Front half of a hand-held dispenser pipette's housing. Datum: the dial's axis at the seam; y runs toward the foot, heights forward from the seam.
- Close the 33 mm wide shell from y 6 to 162. Its rebate is 30.4 mm wide, 2.6 mm deep, y 19.8 to 155.2.
- The shell's 2.4 mm holes lie at y 30 and 76, ±11.5 mm, and y 133, ±12 mm. Its columns end 2.6 mm behind the seam; at the upper four, clamp a 2.6 mm deck, 27.6 mm wide, between. The screws are 2.2 mm tapping screws, and their tips reach 6 mm in front of the seam.
- Keep a flat steel strip, 0.1 mm behind the seam, in its channel near y 30.
- Clear a 33 mm dial, and carry the mark against which its settings are read.
- A thumb tab 18 mm wide sweeps y 44 to 62; its shield reaches height 11.6.
- Slider necks 9.4 mm wide travel from y 81.8 to the foot end. A 14.6 mm yoke swings out below y 141.
- Guide the slider's 15 mm head, and shoes reaching 9.1 mm off centre, at height 6.85. They push outward with up to 27 N.
- Ethanol wipes; 20,000 a year.

The openings decide this part, because the slider also needs a surface to run on. I make the slot 10 mm wide, which leaves about 2.4 mm under each side of the 15 mm head. Only from y 140.3 does it widen to 15.6 mm for the yoke, and the shoes still bear on about 1.3 mm each side.

It is an ABS injection moulding, with a 2 mm front wall and sides of about 2.5 mm. The front stands 9 mm high. A hump raises it to 14 mm over the thumb lever, so its inside at 12 mm clears the shield by 0.4 mm. The window is 18.6 mm wide, 0.3 mm more than the tab on each side.

Lips 2 mm deep enter the shell's rebate. Screws from the back cut their threads in six bosses, so none shows in front. The upper four bosses stop at the seam and clamp the deck; the lower two run on 2.6 mm to the shell's columns. A rib at y 30 reaches the seam and holds the strip down.

The model, in FreeCAD:

```python
"""Cover. The origin is the brief's datum, but x runs backward from the seam: the brief's heights are -x. z runs across."""

import math
import FreeCAD as App
import Part
from FreeCAD import Vector

WIDTH, FOOT, FRONT = 33, 183.5, -9
WALL, COVER_WALL = 2.5, 2
DRAFT, RIB_DRAFT = 1, 0.6
FRONT_R = 1.5
COVER_Y, COVER_CORNER = (6, 162), 4
HUMP_Y, HUMP_X = (30, 78), -14
LAP_Y, LAP_W, LAP_DEPTH = (20, 155), 30.2, 2  # tongue and rebate along the seam
SCREW_Y = (30, 76, 133)
SCREW_Z = (11.5, 11.5, 12)
SMALL_PILOT = 1.8
BOSS_REACH = 14.4
SLOT_W, MOUTH_W, MOUTH_Y = 10, 15.6, 140.3
WINDOW_Y, WINDOW_W = (43, 62.3), 18.6
INDEX_Y, TICK_L, TICK_W, TICK_DEPTH = 18, 3, 0.8, 0.3
DECK_T = 2.6
DECK_END = 80
CASE_SCREWS = [(y, side * z) for y, z in zip(SCREW_Y, SCREW_Z) for side in (1, -1)]


def block(x0, x1, y0, y1, width, draft=RIB_DRAFT):
    """A drafted rib or pocket, at full size at depth x0."""
    ends = []
    for x in (x0, x1):
        inset = abs(x - x0) * math.tan(math.radians(draft))
        a, b, w = y0 + inset, y1 - inset, width / 2 - inset
        ends.append(Part.makePolygon([Vector(x, a, -w), Vector(x, b, -w), Vector(x, b, w), Vector(x, a, w), Vector(x, a, -w)]))
    return Part.makeLoft(ends, True, True)


def post(x0, x1, y, z, d):
    """A drafted boss or hole, at full size at depth x0."""
    length = abs(x1 - x0)
    end_r = d / 2 - length * math.tan(math.radians(RIB_DRAFT))
    return Part.makeCone(d / 2, end_r, length, Vector(x0, y, z), Vector(x1 - x0, 0, 0))


def cover_side(inset):
    """The cover's face with its hump over the dispensing lever, or with an inset the face under it."""
    front = FRONT + inset
    middle = sum(HUMP_Y) / 2
    rise = FRONT - HUMP_X
    hump_r = (((HUMP_Y[1] - HUMP_Y[0]) / 2) ** 2 + rise ** 2) / (2 * rise)
    r = 12 + inset  # rounds the foot of the hump into the face
    across = hump_r - rise + r
    along = math.sqrt((hump_r + r) ** 2 - across ** 2)
    angle = math.atan2(along, across)

    def foot_point(side, turn):
        return Vector(front - r + r * math.cos(turn), middle + side * (along - r * math.sin(turn)), -WIDTH)

    low = [foot_point(-1, turn) for turn in (0, angle / 2, angle)]
    high = [foot_point(1, turn) for turn in (angle, angle / 2, 0)]
    top = Vector(HUMP_X + inset, middle, -WIDTH)
    edges = [Part.Arc(*low).toShape(), Part.Arc(low[-1], top, high[0]).toShape(), Part.Arc(*high).toShape()]
    edges += Part.makePolygon([
        high[-1],
        Vector(front, FOOT, -WIDTH),
        Vector(DECK_T, FOOT, -WIDTH),
        Vector(DECK_T, 0, -WIDTH),
        Vector(front, 0, -WIDTH),
        low[0],
    ]).Edges
    return Part.Face(Part.Wire(edges)).extrude(Vector(0, 0, 2 * WIDTH))


def cover_openings():
    """The slider slot, which widens at the foot for the yoke, and the dispensing lever's window."""
    half = [(DECK_END + 1.5, SLOT_W / 2), (MOUTH_Y, SLOT_W / 2), (MOUTH_Y, MOUTH_W / 2), (COVER_Y[1] + 1, MOUTH_W / 2)]
    points = [Vector(FRONT + COVER_WALL, y, -z) for y, z in half]
    points += [Vector(FRONT + COVER_WALL, y, z) for y, z in half[::-1]]
    slot = Part.Face(Part.makePolygon(points + points[:1])).extrude(Vector(-COVER_WALL - 1, 0, 0))
    corners = [e for e in slot.Edges if e.BoundBox.XLength > 1 and abs(e.CenterOfMass.y - MOUTH_Y) < 0.01]
    slot = slot.makeFillet(1, corners)
    return [slot, block(FRONT - 1, HUMP_X - 1, *WINDOW_Y, WINDOW_W, draft=0)]


def make_cover():
    room = cover_side(COVER_WALL)
    room = room.common(block(DECK_T, -20, COVER_Y[0], FOOT, WIDTH - 2 * WALL + 0.1, draft=DRAFT))
    room = room.cut(post(FRONT, DECK_T, 0, 0, WIDTH + 5))
    room = room.cut(block(-10, 0, SCREW_Y[0] - 0.7, SCREW_Y[0] + 0.7, 2 * SCREW_Z[0]))  # keeps the steel strip in its channel
    room = room.cut([post(-12, 0 if y < DECK_END else DECK_T, y, z, 2 * (BOSS_REACH - abs(z))) for y, z in CASE_SCREWS])
    room = room.removeSplitter()

    cover = cover_side(0)
    cover = cover.common(block(0, -20, COVER_Y[0], COVER_Y[1] - 0.1, WIDTH, draft=DRAFT)).removeSplitter()
    cover = cover.makeFillet(FRONT_R, [e for e in cover.Edges if e.BoundBox.XMax < FRONT + 1 and e.BoundBox.YLength > 0.5])
    seam_end = [e for e in cover.Edges if e.CenterOfMass.x > -0.01 and e.CenterOfMass.y > COVER_Y[1] - 0.2]
    cover = cover.makeFillet(COVER_CORNER, seam_end)
    cover = cover.cut(post(FRONT, 0, 0, 0, WIDTH + 0.7))  # bay of the dial
    cover = cover.fuse(block(0, LAP_DEPTH, *LAP_Y, LAP_W, draft=0)).removeSplitter()
    cover = cover.fuse([post(0, DECK_T, y, z, 2 * (BOSS_REACH - abs(z)) - 0.1) for y, z in CASE_SCREWS if y > DECK_END])
    cover = cover.removeSplitter()
    cover = cover.cut(room)
    cover = cover.cut(cover_openings())
    cover = cover.cut([post(DECK_T, FRONT + COVER_WALL, y, z, SMALL_PILOT + 0.1) for y, z in CASE_SCREWS])
    cover = cover.cut(block(FRONT, FRONT + TICK_DEPTH, INDEX_Y, INDEX_Y + TICK_L, TICK_W, draft=0))  # the dial's index
    return cover.removeSplitter()


result = make_cover()
Part.show(result)
```
